A drone dock stands on four footings, and this plate is the bottom of the support at each corner. From the plate's centre, with x and y pointing to the dock's outer sides, an M10 anchor rises at (33, 33); footings are set by hand, so it may be some 15 mm off across the diagonal. A folded 3 mm steel wall stands on the two inner sides, outer faces 70 mm from centre, with 45° returns at its ends. Keys must reach screws overhead from below at (60, −40), (60, 26), (−40, 60), (26, 60), (−47, −47) and, depending on the corner, (58, 45) or (45, 58). The dock's outline above lies 74.5 mm out, its corner bevelled by 25 mm. Load is 400 N down, 60 N up and 80 N sideways, outdoors. 20,000 a year.

The plate has to spread an anchor load, carry a welded wall and let keys through. At 20,000 a year it is blanked from 3 mm S235 in one compound die, then coated after welding.

It is 144 mm square, which leaves a 2 mm ledge outside the wall for the weld. Two corners are cut by 18 mm to follow the wall's returns. The outer corner is cut by 24 mm and stays under the dock's bevel.

The anchor slot is 44 x 11 mm and lies across the diagonal, so an M10 stud can sit 17 mm to either side. A 20 mm washer still bears on both edges.

Key holes are 8 mm, except for a 26 mm one at the inner screw. The pattern is symmetrical about the diagonal, so one plate fits all four corners. Two more 8 mm holes lie at (41, −40) and (−40, 41).

The model, in CadQuery:

```python
"""Bracket foot."""

import cadquery as cq

BRACKET_W = 144
BRACKET_T = 3
BRACKET_SIDE_BOLTS, BRACKET_END_BOLTS, BRACKET_INNER_BOLT = [(60, -40), (60, 26)], [(-40, 60), (26, 60)], (-47, -47)
BRACKET_SHELL_BOLTS = [(58, 45), (45, 58)]
ANCHOR = 33


def bracket_plate():
    h = BRACKET_W / 2
    return (
        cq.Workplane("XY")
        .polyline([(-h, -h), (h - 18, -h), (h, 18 - h), (h, h - 24), (h - 24, h), (18 - h, h), (-h, h - 18)])
        .close()
        .extrude(BRACKET_T)
        .edges("|Z and (not <XY)")
        .fillet(3)
        .edges("<XY")
        .fillet(8)
    )


result = (
    bracket_plate()
    .faces(">Z")
    .workplane(origin=(0, 0, 0))
    .pushPoints(BRACKET_SIDE_BOLTS + BRACKET_END_BOLTS + BRACKET_SHELL_BOLTS + [(41, -40), (-40, 41)])
    .hole(8)
    .pushPoints([BRACKET_INNER_BOLT])
    .hole(26)
    .pushPoints([(ANCHOR, ANCHOR)])
    .slot2D(44, 11, -45)
    .cutThruAll()
)
```
